If a tug's trolley coupler is ever forced past its stops, one of two upright rollers must meet the turning drive tyre and roll on it, so that no steel edge cuts the rubber. Each roller turns on a steel sleeve 15.75 mm in diameter and 110 mm long, clamped between two flanges whose edges reach 19 mm toward the tyre from the roller's axis; at full normal swing the tyre is 46 mm from that axis and must not be touched, and a steel cup comes within 50 mm of it behind. A side twist of 200 N·m on the coupler would press one roller with about 610 N, in rain and grit and without grease, and 240 rollers are needed a year.

Running dry and wet on a steel sleeve calls for a plastic that slides well and takes up little water. Acetal does both, and it is softer than steel against the tyre. At 240 a year a mould isn't worth its cost, so the roller is turned from solid rod in one plain shape.

The roller lies level, parallel to the drive axle. Upright, as the brief has it, it would stand at 90° to the axle, and the tread would scrape along its length without turning it. Forced past its stops, the coupler holds the roller about 8° off the axle's line. But the tread runs nearly straight up or down where it meets the roller: on a level floor only a fifth of its speed is level, and a seventh of that, about 3% of the whole, slips along the roller, so the tread turns it.

The diameter has to lie between two limits. It must stand well proud of the flanges, 19 mm from the axis, yet stay off the tyre at 46 mm. A diameter of 78 mm puts the surface at 39 mm, 20 mm proud. At full swing the roller's outer end is turned toward the tyre and stays 6 mm off it. The inner end lies in front of the cup's wall, which is 47 mm from the axis there, and stays 8 mm off it and over 3 mm off the end of the web between the flanges.

The length is 60 mm, which keeps the roller within the tyre's width; at 108 mm, the length that fits upright between the flanges, it would stand 7 mm out past the tyre's side. The sleeve is to be 62 mm long, so 1 mm is free at each end and the clamped sleeve never pinches the roller. The 16 mm bore has 0.25 mm of play. It bears the 610 N at only 0.65 MPa, so it needs no separate bush. The outer edges have 4 mm chamfers, so the roller has no sharp corner to dig into the rubber.

The designer of the crossbar, whose flanges hold the roller, is asked for the rest: two upright cheeks between the flanges, 6 mm thick, 30 mm wide and 62 mm apart, the sleeve cut from 110 to 62 mm, and an M10 bolt 90 mm long through all three. The flanges end 19 mm outside the roller's middle and the outer cheek reaches from 31 to 37 mm, so they must run 20 mm farther out to carry it. The roller can be fitted only with these changes.

CAD program (build123d, mm):

```python
"""Guard roller."""

import math
from build123d import *

ROLLER_D = 78
ROLLER_L = 60  # it lies parallel to the drive axle, within the tyre's width
ROLLER_SLEEVE = 16


def outline(points, plane=Plane.XY):
    """A polygon; a third number rounds its corner."""
    with BuildSketch(plane) as sketch:
        with BuildLine():
            Polyline([p[:2] for p in points], close=True)
        make_face()
        for p in points:
            if len(p) > 2:
                fillet(sketch.vertices().sort_by_distance((*p[:2], 0))[0], p[2])
    return sketch.sketch


def chamfered(points):
    """The corners (diameter, z) of a turned section; a third number chamfers its corner."""
    out = []
    for before, p, after in zip(points[-1:] + points[:-1], points, points[1:] + points[:1]):
        for q in (before, after) if len(p) > 2 else (None,):
            share = p[2] / math.hypot((q[0] - p[0]) / 2, q[1] - p[1]) if q else 0
            out.append((p[0] + share * (q[0] - p[0]), p[1] + share * (q[1] - p[1])) if q else p)
    return out


def half_section(points):
    return outline([(d / 2, z) for d, z in chamfered(points)], Plane.XZ)


GUARD_ROLLER = [(ROLLER_SLEEVE, 0), (ROLLER_D, 0, 4), (ROLLER_D, ROLLER_L, 4), (ROLLER_SLEEVE, ROLLER_L)]

with BuildPart() as part:
    revolve(half_section(GUARD_ROLLER), Axis.Z)

result = part.part
```
